On the main shaft of a breaker's drive, this lever is lifted by a cam, loads the opening spring, and is then held by a catch. Take the shaft's axis as datum and count angles anticlockwise from the right, with the breaker open. The shaft has a hexagon of 50 mm across flats, 19.8 mm long, with one corner at 0°. The cam roller's 24 mm stud sits at 140 mm and 235°, the spring's 36 mm pin at 150 mm and 340°, where it pulls with up to 21.7 kN. After 40° anticlockwise, a 20 mm wide catch holds the lever straight above the shaft at 115 mm radius; the catch pivots 80 mm to the right and 125 mm up. Once freed, the catch must be thrown clear by the lever itself. 300 a year, each for 10,000 operations.

Held closed, the spring's moment is 21.7 kN x 0.141 m = 3.1 kN m, which puts about 29 kN on the catch. The face there is some 10 x 20 mm, so it sees about 140 MPa and has to keep its edge. I cut the lever from 20 mm plate of 16MnCr5 and case-harden only that step; the rest stays tough. The pin and stud seats are bored, then ground together with the step, and the hexagon is broached.

The step's face leans 23° from the radius. A radial face would press along a line that passes the catch's pivot on the wrong side by 10 mm and pull the catch in. Leaning, it pushes the catch out on a 22 mm arm.

Two arms run from a 96 mm hub to the stud and the pin, along tangents, and a sector of 120 mm radius above the hub carries the step. Inside corners near the hub get 10 mm radii against fatigue.

The model, in FreeCAD:

```python
"""Main lever."""

import FreeCAD as App
import Part
from FreeCAD import Vector
from math import acos, cos, degrees, hypot, radians, sin, tan

Z = Vector(0, 0, 1)


def polar(r, angle, about=Vector(0, 0, 0)):
    return about + Vector(r * cos(radians(angle)), r * sin(radians(angle)), 0)


def swung(point, angle):
    """A point of a lever that stands at an angle on its pivot."""
    return App.Rotation(Z, angle).multVec(point)


RUN = 0.06
HEX_ROOT = 1
MAIN_SWING = 40
LEVER_T = 20
BIG_HEX = 50
HUB_R = 48
ROLLER_ARM = 140
ROLLER_OPEN = 235
ROLLER_EYE_R = 26
SPRING_ARM = 150
STUD_D = 24
CRANK_PIN_D = 36
PIN_EYE_R = 33
OUTPUT_OPEN = -MAIN_SWING / 2
SECTOR_R = 120
SECTOR_STEP = 10
STEP_SLANT = 23


def slab(edges):
    return Part.Face(Part.Wire(edges)).extrude(Z * LEVER_T)


def arc(r, start, end, about=Vector(0, 0, 0)):
    points = [polar(r, angle, about) for angle in (start, (start + end) / 2, end)]
    return Part.Arc(*points).toShape()


def upright_edges(shape):
    return [e for e in shape.Edges if abs(e.CenterOfMass.z - LEVER_T / 2) < 0.01]


def step_face(radius):
    """A point of the slanted face on which the trip catch holds the closed main lever, from the main shaft."""
    return Vector((SECTOR_R - SECTOR_STEP / 2 - radius) * tan(radians(STEP_SLANT)), radius, 0)


LEVER_ROOT, crest = [swung(step_face(r), -MAIN_SWING) for r in (SECTOR_R - SECTOR_STEP - 2, SECTOR_R)]

roller, pin = polar(ROLLER_ARM, ROLLER_OPEN), polar(SPRING_ARM, OUTPUT_OPEN)

# The toothless sector with its step
sector_end = polar(SECTOR_R, 100)
sector = slab(
    Part.makePolygon([
        sector_end,
        Vector(-40, 10, 0),
        Vector(40, -10, 0),
        polar(SECTOR_R - SECTOR_STEP - 4, 36),
        LEVER_ROOT,
        crest,
    ]).Edges
    + [Part.Arc(crest, polar(SECTOR_R, 75), sector_end).toShape()]
)

# The two arms: their sides are tangents of the hub and the eyes, and meet below the hub
spread = degrees(acos((HUB_R - ROLLER_EYE_R) / ROLLER_ARM))
roller_a, roller_b = ROLLER_OPEN - spread, ROLLER_OPEN + spread
spread = degrees(acos((HUB_R - PIN_EYE_R) / SPRING_ARM))
pin_a, pin_b = OUTPUT_OPEN - spread, OUTPUT_OPEN + spread
half = (roller_b - (pin_a + 360)) / 2
crotch = polar(HUB_R / cos(radians(half)), roller_b - half)
arms = slab([
    arc(HUB_R, pin_b, roller_a),
    Part.LineSegment(polar(HUB_R, roller_a), polar(ROLLER_EYE_R, roller_a, roller)).toShape(),
    arc(ROLLER_EYE_R, roller_a, roller_b, roller),
    Part.LineSegment(polar(ROLLER_EYE_R, roller_b, roller), crotch).toShape(),
    Part.LineSegment(crotch, polar(PIN_EYE_R, pin_a, pin)).toShape(),
    arc(PIN_EYE_R, pin_a, pin_b, pin),
    Part.LineSegment(polar(PIN_EYE_R, pin_b, pin), polar(HUB_R, pin_b)).toShape(),
])
part = sector.fuse(arms).removeSplitter().Solids[0]

# The inside corners round the hub; the edge beyond x = -40 is a smooth run from hub to arm
corners = [
    e for e in upright_edges(part)
    if hypot(e.CenterOfMass.x, e.CenterOfMass.y) < SECTOR_R - 2 * SECTOR_STEP and e.CenterOfMass.x > -40
]
part = part.makeFillet(10, corners)

# The root of the step
root = LEVER_ROOT + Z * (LEVER_T / 2)
part = part.makeFillet(2, [e for e in upright_edges(part) if (e.CenterOfMass - root).Length < 0.01])

points = [polar((BIG_HEX + RUN) / cos(radians(30)) / 2, k * 60) for k in range(6)]
hex_hole = slab(Part.makePolygon(points + points[:1]).Edges)
hex_hole = hex_hole.makeFillet(HEX_ROOT, upright_edges(hex_hole))

part = part.cut(hex_hole)
part = part.cut(Part.makeCylinder(STUD_D / 2, LEVER_T, roller))
part = part.cut(Part.makeCylinder(CRANK_PIN_D / 2, LEVER_T, pin))

result = part
Part.show(result)
```
